- Tail of a powder canister dropped from a drone: it closes the canister, carries it by an eye, and steadies its fall.
- Datum: the tail's lower edge, on the axis.
- Neck: M50 x 2 male thread, up to +20 mm. On it stands a burster with a 40 mm head, up to +64 mm, which the tail must press down on its seal.
- An M8 eye bolt screws into the burster from above.
- A flat rack lies at +68 mm, with foam pads, 20 x 12 x 1.5 mm, under it 40 mm from the axis, in a cross. On one side a servo hangs through the rack down to +46 mm, from 92 mm out. A fixed plate at +4 to +9 mm has a hollow edge, 105.5 mm from the axis, on one side of the tail.
- A fuze, 24 x 18 x 20 mm, needs an upright face 42 mm out at +45 mm, with a hole there for the 2.9 mm tapping screw that holds it from behind, and a way for its lead to the burster.
- Load: 80 N on the eye.
- 240 a year with aircraft, refills on top.

The tail is spent with each drop and reordered, so a mould pays. PP is cheap and tough.

A central hub, 56 mm across, screws on the neck. Its 3 mm roof at +64 mm presses the burster on its seal, and the eye bolt passes through a 9 mm hole there. Four fins join the hub to a ring, 205 mm across and 32 mm high, which steadies the fall. The ring stands 3 mm from the plate's hollow edge, which limits swinging to that side. The fins rise to +67 mm and are flat out to a radius of 52 mm, so they meet the foam pads. One fin is the fuze's face.

The hub's bore opens downward and the spaces between the fins open upward, so the mould simply opens and shuts. All walls have 0.6° of draft; the fins thin from 3 mm to 1.6 mm at the top. A moulded thread would need an unscrewing core, so the bore is moulded plain and the thread is cut on a lathe. The fuze's screw hole and the lead's 4 mm hole are drilled.

The part in build123d (millimetres):

```python
"""Canister tail."""

import math
from build123d import *

CLEAR = {3: 3.4, 4: 4.5, 5: 5.5, 6: 6.6, 8: 9}  # clearance holes, ISO 273
CAN_NECK_D = 50
CAN_TOP = 225
NECK_PITCH = 2
TAIL_Z, RING_D, RING_H, TAIL_H, TAIL_WALL, TAIL_HUB_D, FIN_FLAT_R, DRAFT = 205, 205, 32, 67, 3, 56, 52, 0.6
EYE_M = 8
FUZE_AT = (42, 45)
FUZE_LEAD_Z = 58
FUZE_LEAD_HOLE = 4
UP = (Align.CENTER, Align.CENTER, Align.MIN)
CUT = Mode.SUBTRACT


def barrel(d, a, b, mode=Mode.ADD):
    """A cylinder from point a to point b, in the part that is being built."""
    with Locations(Plane(a, z_dir=Vector(b) - Vector(a))):
        Cylinder(d / 2, (Vector(b) - Vector(a)).length, align=UP, mode=mode)


def drill(d, spots, z0, z1):
    with Locations(*[(x, y, z0) for x, y in spots]):
        Cylinder(d / 2, z1 - z0, align=UP, mode=CUT)


def outline(points, plane=Plane.XY, radius=0):
    with BuildSketch(plane) as sketch:
        with BuildLine():
            Polyline(*points, close=True)
        make_face()
        if radius:
            fillet(sketch.vertices(), radius)
    return sketch.sketch


def turned(points):
    """A body of revolution about z, from radii and heights."""
    with BuildPart() as body:
        revolve(outline(points, Plane.XZ), Axis.Z)
    return body.part


TAIL_LEAN = math.tan(math.radians(DRAFT))
TAIL_ROOF = TAIL_H - TAIL_WALL
TAIL_THREAD = CAN_TOP - TAIL_Z + 1


def tail_moulding():
    ring, hub, bore, fin = RING_D / 2, TAIL_HUB_D / 2, CAN_NECK_D / 2 - NECK_PITCH / 2, TAIL_WALL / 2
    with BuildPart() as tail:
        for angle in (0, 90):
            section = Plane.XZ.rotated((0, 0, angle))
            extrude(outline([(-fin, 0), (fin, 0), (fin - TAIL_H * TAIL_LEAN, TAIL_H), (TAIL_H * TAIL_LEAN - fin, TAIL_H)], section), ring, both=True)
        add(turned([(0, 0), (ring - fin, 0), (ring - fin, RING_H), (FIN_FLAT_R, TAIL_H), (0, TAIL_H)]), mode=Mode.INTERSECT)
        add(turned([(ring - TAIL_WALL, 0), (ring, 0), (ring - RING_H * TAIL_LEAN, RING_H), (ring - TAIL_WALL + RING_H * TAIL_LEAN, RING_H)]))
        add(turned([(0, 0), (hub, 0), (hub - TAIL_H * TAIL_LEAN, TAIL_H), (0, TAIL_H)]))
        add(turned([(0, 0), (bore, 0), (bore - TAIL_ROOF * TAIL_LEAN, TAIL_ROOF), (0, TAIL_ROOF)]), mode=CUT)
        drill(CLEAR[EYE_M], [(0, 0)], TAIL_ROOF, TAIL_H)
    return tail.part


FUZE_LEAD_WAY = Vector(-1, -1, 0).normalized()

with BuildPart() as tail:
    add(tail_moulding())
    drill(CAN_NECK_D, [(0, 0)], 0, TAIL_THREAD)
    barrel(CLEAR[3], (FUZE_AT[0], -3, FUZE_AT[1]), (FUZE_AT[0], 3, FUZE_AT[1]), CUT)
    barrel(FUZE_LEAD_HOLE, (0, 0, FUZE_LEAD_Z), Vector(0, 0, FUZE_LEAD_Z) + FUZE_LEAD_WAY * TAIL_HUB_D, CUT)

result = tail.part
```
